Body of a robot arm's joint. Datum: where the motor's axis (z) meets the side port's axis.

- Reducer, 110 across, held by twelve M4 on a 102 circle against a face at z -29. The next link turns past the open end: its mouth is at z -64, and its collar and rubber band, 114 across, stand out of that to z -62.5.
- Front rotor bearing 37 x 7, from z -27. Stator 76 across, z -18 to 12.
- An end shield closes the motor at z 14; three M3 on a 96 circle hold it.
- Side port: its mouth, 74 from the motor's axis, takes a 100 mm spigot, 13 long, with eight radial M4 flat screws under a rubber band on 110.
- A cap, 118 across, seals on a face tilted 20° that crosses the axis at z 39, high over the port.
- A 6 mm cable passes from the cap's side into the port.
- 150 N m at peak; wet wiping. 60 a year.

Barrel and port cross at right angles with hollows between them, which is a casting's shape. Sixty a year won't pay for a die, so it is sand-cast in A356 with one core, and painted.

The core leaves what no tool needs to touch: the port's passage, a 26 mm wide cable window, and three pockets round the motor. Three 8 mm ribs between the pockets carry the stator's seat and give the M3 threads their metal.

All seats are milled. An 11 mm web across the barrel takes the reducer's screws on one side and backs the motor on the other. The barrel is 118 outside, which leaves 4 mm round the reducer.

In the port, 150 N m of twist on eight screws at a radius of 50 is 375 N each. This joint's own torque bends the port instead, which puts up to 750 N on the worst screw; an M4 of class 8.8 shears at about 4 kN. One screw stands 10° off its pitch, so the link fits one way only. The open end stops at z -62, 2 mm from the next link's mouth, and clears the band on it by 0.5 mm.

The model, in build123d:

```python
"""Large housing."""

import math
from types import SimpleNamespace
from build123d import *

SEAM = 2
CAP_SLANT = 20
SPLINE_Z = 1
HUB_H = 11
TRACKS = (10, 15.5)
KEY_SHIFT = 10
RIBS = (60, 180, 300)
STANDOFF = 20
LARGE = SimpleNamespace(
    name="Large", d=118, face=62, rim=39, top=76, crown=11, blend=3,
    port=74, port_d=112, socket=100, spigot=13, band=10.5, spokes=8, spoke_m=4, spoke_l=12,
    # the inside
    wall=4.5, gear_d=110, gear_h=34, brim=3.3, race_h=20.7, race_d=89, spline_d=85, cup_d=63, gear_pcd=102, gear_m=4, gear_l=35, gear_web=11, holes=(12, 15),  # hat-type strain wave unit, size 25
    out_pcd=77, out_m=4, out_l=25, out_holes=(16, 11.25), out_floor=3, bearing=(25, 37, 7, 28.8), bearing_z=-27, spring_t=0.4,
    stator=(76, 45), stator_z=(-18, 12), rotor_bore=28, rear=14, shield=4, standoff_r=48, upper=15, brake_r=26,
    tube=(18, 15), tube_bearing=(17, 26, 5, 19.9), shaft_bore=21, board_hole=20, cable=6, window=(26, -8, 24))
SMALL = SimpleNamespace(
    name="Small", d=77, face=49.5, rim=25.5, top=56, crown=9, blend=2,
    port=48.2, port_d=75, socket=63, spigot=9, band=7.5, spokes=6, spoke_m=3, spoke_l=10,
    # the inside
    wall=4, gear_d=70, gear_h=23.5, brim=2.4, race_h=14.1, race_d=53, spline_d=50, cup_d=36, gear_pcd=64, gear_m=3, gear_l=22, gear_web=8, holes=(8, 0),  # hat-type strain wave unit, size 14
    out_pcd=44, out_m=3, out_l=16, out_holes=(8, 22.5), out_floor=2, bearing=(15, 24, 5, 17.9), bearing_z=-25, spring_t=0.3,
    stator=(50, 29.6), stator_z=(-18, 4), rotor_bore=17.5, rear=6, shield=3, standoff_r=29.5, upper=10, brake_r=16,
    tube=(11, 8), tube_bearing=(10, 15, 4, 11.4), shaft_bore=11.8, board_hole=12, cable=4.2, window=(18, -6, 17))
for j in (LARGE, SMALL):
    j.out = j.face + SEAM  # from the port's axis to the next link's mouth
    j.spline_z = SPLINE_Z - j.out
    j.gear_z = j.spline_z + j.gear_h  # the web, on which the reducer is bolted
    j.race_z = j.gear_z - j.brim - j.race_h  # the face of its output bearing
    j.shelf = j.rear + j.shield  # top of the end shield
    j.star_z = j.shelf + 4.5
    j.hub_z = j.star_z - 0.5
    j.encoder_z = [j.shelf + z for z in TRACKS]
    j.journal_z = j.hub_z + HUB_H - j.tube_bearing[2]
    j.board_z = j.shelf + STANDOFF
    j.bore = j.d - 2 * j.wall
    j.seat = j.bearing[1] + 0.02  # G7 for the bearings' outer rings: the front one is bonded, the rear one slides
    j.bearing_zs = (j.bearing_z, j.rear - 3)
    j.hub = j.bearing[0] - 1  # bore of the wave generator and of the encoder hub
    j.neck = j.hub + 0.03  # the shaft's ground ends
    j.sleeve = j.tube_bearing[1] + 3  # bore of the brake's tolerance ring and of the motor's encoder ring
    j.journal = j.tube_bearing[0] - 0.01  # the cable tube's ground end, g5
    j.lead_r = j.stator[0] / 2 - 5  # where the motor's lead rises to the board
UP, DOWN, AHEAD, BEHIND, FAR, NEAR = (Vector(v) for v in ((0, 0, 1), (0, 0, -1), (1, 0, 0), (-1, 0, 0), (0, 1, 0), (0, -1, 0)))
CUT = Mode.SUBTRACT
PITCH = {2.5: 0.45, 3: 0.5, 4: 0.7, 5: 0.8, 6: 1, 8: 1.25, 10: 1.5, 12: 1.75, 16: 1.5, 22: 1.5}
CLEAR = {2.5: 2.9, 3: 3.4, 4: 4.5, 5: 5.5, 6: 6.6, 8: 9, 12: 13}
DRILLED = []  # a record of the holes drilled; nothing here reads it


def at(origin, z=UP, x=None):
    """A place whose z points the given way."""
    return Plane(Vector(origin), x_dir=x, z_dir=z).location


def spot(place, *point):
    return (place * Pos(*point)).position


def way_of(place, *way):
    return spot(place, *(way or (0, 0, 1))) - place.position


def both(v, middle=0):
    return (middle - v, middle + v)


def ring(pcd, z, count=6, first=30, way=UP):
    """Places on a pitch circle."""
    return [Rot(0, 0, first + k * 360 / count) * at((pcd / 2, 0, z), way) for k in range(count)]


def oblong(x0, x1, y0, y1, r=0):
    return [(x0, y0, r), (x1, y0, r), (x1, y1, r), (x0, y1, r)]


def outline(points):
    """A flat face through (x, y) corners; a third number rounds that corner, or chamfers it if negative."""
    corners = []
    for before, (x, y, *size), after in zip([points[-1], *points], points, [*points[1:], points[0]]):
        here, size = Vector(x, y), size[0] if size else 0
        a, b = ((Vector(*p[:2]) - here).normalized() for p in (before, after))
        half = math.radians(a.get_angle(b)) / 2
        back = size / math.tan(half) if size > 0 else -size
        crown = here + (a + b).normalized() * size * (1 / math.sin(half) - 1) if size > 0 else None
        corners.append((here + a * back, crown, here + b * back))
    edges = []
    for (start, crown, end), (following, _, _) in zip(corners, [*corners[1:], corners[0]]):
        if (end - start).length > 1e-6:
            edges.append(Edge.make_line(start, end) if crown is None else Edge.make_three_point_arc(start, crown, end))
        if (following - end).length > 1e-6:
            edges.append(Edge.make_line(end, following))
    return Face(Wire(edges))


def prism(points, start, end, plane=Plane.XY, mode=Mode.ADD):
    """Extrudes an outline on a plane, from start to end along the plane's normal."""
    extrude(plane.offset(start) * outline(points), amount=end - start, dir=plane.z_dir, mode=mode)


def turned(points, place=Pos(), mode=Mode.ADD):
    """Revolves an (r, z) outline about the z of a place."""
    revolve(place * (Plane.XZ * outline(points)), Axis(place.position, way_of(place)), mode=mode)


def rod(d, z0, z1, places=(Pos(),), mode=Mode.ADD):
    with Locations(*[p * Pos(0, 0, (z0 + z1) / 2) for p in places]):
        Cylinder(d / 2, z1 - z0, mode=mode)


def drill(places, d, depth, kind="plain", blind=False, sink=0, pitch=None):
    """Holes that go in against the z of each place. kind: plain, tap or ream; sink: a countersink's diameter."""
    pitch = pitch or PITCH.get(d)
    core = d - pitch if kind == "tap" else d - 0.2 if kind == "ream" else d
    deep = depth + (3 * pitch if kind == "tap" else 0.5 if kind == "ream" else 0) * blind
    mouth = [(sink / 2 + 1, 1), (d / 2, (d - sink) / 2)] if sink else [(d / 2, 0)]
    pilot = [(core / 2, -depth), (core / 2, -deep)] if deep > depth else []
    tool = Solid.revolve(Plane.XZ * outline([(0, mouth[0][1]), *mouth, (d / 2, -depth), *pilot, (0, -deep - 0.3 * core * blind)]), 360, Axis.Z)
    with Locations(*places):
        add(tool, mode=CUT)
    DRILLED.extend(SimpleNamespace(at=p.position, way=-way_of(p), d=d, core=core, depth=depth, deep=deep, kind=kind, blind=blind, sink=sink, pitch=pitch) for p in places)


END = Plane.YZ  # y and z as drawn; its normal points to +x


def port_of(j):
    """The mouth of a housing's side port; z points out of it."""
    return Pos(j.port, 0, 0) * Rot(0, 90, 0)


def spokes(j, r=None, mouth=Pos()):
    """The radial screws under the band of a socket whose mouth is at z = 0. They fit one way only, which marks the joint's zero."""
    return [mouth * Rot(0, 0, (k + 0.5) * 360 / j.spokes + KEY_SHIFT * (k == 0)) * at((r or j.port_d / 2 - 1, 0, -j.band / 2 - 0.25), AHEAD) for k in range(j.spokes)]


def socket(j, mouth=Pos()):
    """Bore, band seat and screw holes of a socket."""
    r, seat = j.socket / 2, j.port_d / 2 - 1
    turned([(0, 0), (r + 0.5, 0), (r, -0.5), (r, -j.spigot - 0.5), (0, -j.spigot - 0.5)], mouth, CUT)
    turned(oblong(seat, seat + 3, -j.band, 0), mouth, CUT)
    drill(spokes(j, mouth=mouth), CLEAR[j.spoke_m], seat - r + 0.5, sink=2.24 * j.spoke_m)


def rim_of(j):
    """The slanted face on which the cap sits."""
    return Plane(Pos(0, 0, j.rim) * Rot(0, -CAP_SLANT, 0))


def housing_skin(j, stock=0):
    """Barrel and side port, blended."""
    with BuildPart() as p:
        rod(j.d, -j.face - stock, j.top)
        rod(j.port_d, -j.port, stock, [port_of(j)])
        fillet([e for e in p.edges() if e.geom_type not in (GeomType.LINE, GeomType.CIRCLE)], j.blend)
    return p.part


def housing_pockets(j):
    """What the casting's core leaves hollow and no tool touches: three pockets round the motor, the port, and the cable window."""
    wide, low, high = j.window
    with BuildPart() as p:
        inner, outer, floor = j.stator[0] / 2 + j.wall - 0.5, j.bore / 2 - 1.5, j.gear_z + j.gear_web
        turned([(inner, floor, 2), (outer, floor, 2), (outer, j.rear + 3), (inner, j.rear + 3)])
        with Locations(*[Rot(0, 0, a) * Pos(j.standoff_r, 0) for a in RIBS]):
            Box(j.d / 3, 8, j.d, mode=CUT)
        with BuildPart():
            rod(j.socket - 3, -j.port, 0, [port_of(j)])
            rod(j.d, -j.d, j.d, mode=CUT)
        prism(oblong(*both(wide / 2), low, high, 5), j.standoff_r + 1.5, j.port - 2, END)
    return p.part


j = LARGE

seat, (wide, split) = j.seat, j.bearing[2:]
r, web = j.stator[0] / 2, j.bearing_z + wide
skin, pockets = housing_skin(j), housing_pockets(j)
with BuildPart() as p:
    add(skin)
    prism(oblong(*both(j.d), *both(j.d)), 0, j.d, rim_of(j), CUT)
    add(pockets, mode=CUT)
    turned([(0, -j.face), (j.gear_d / 2 + 0.5, -j.face), (j.gear_d / 2, 0.5 - j.face), (j.gear_d / 2, j.gear_z), (split / 2 + 2, j.gear_z), (split / 2 + 2, j.bearing_z), (seat / 2, j.bearing_z), (seat / 2, web, -0.5),
            (r - 2, web, 2), (r - 2, j.stator_z[0]), (r, j.stator_z[0]), (r, j.rear, -0.5), (j.bore / 2, j.rear), (j.bore / 2, j.top), (0, j.top)], mode=CUT)  # seats
    socket(j, port_of(j))
    holes = ring(j.gear_pcd, j.gear_z, *j.holes, DOWN)
    in_rib = [any(hole.position.get_angle(way_of(Rot(0, 0, a), j.gear_pcd / 2, 0, j.gear_z)) < 1 for a in RIBS) for hole in holes]
    for blind in sorted(set(in_rib)):
        drill([hole for hole, rib in zip(holes, in_rib) if rib == blind], j.gear_m, j.gear_web, "tap", blind)
    drill(ring(2 * j.standoff_r, j.rear, 3, RIBS[0]), 3, 8, "tap", blind=True)

result = p.part
```
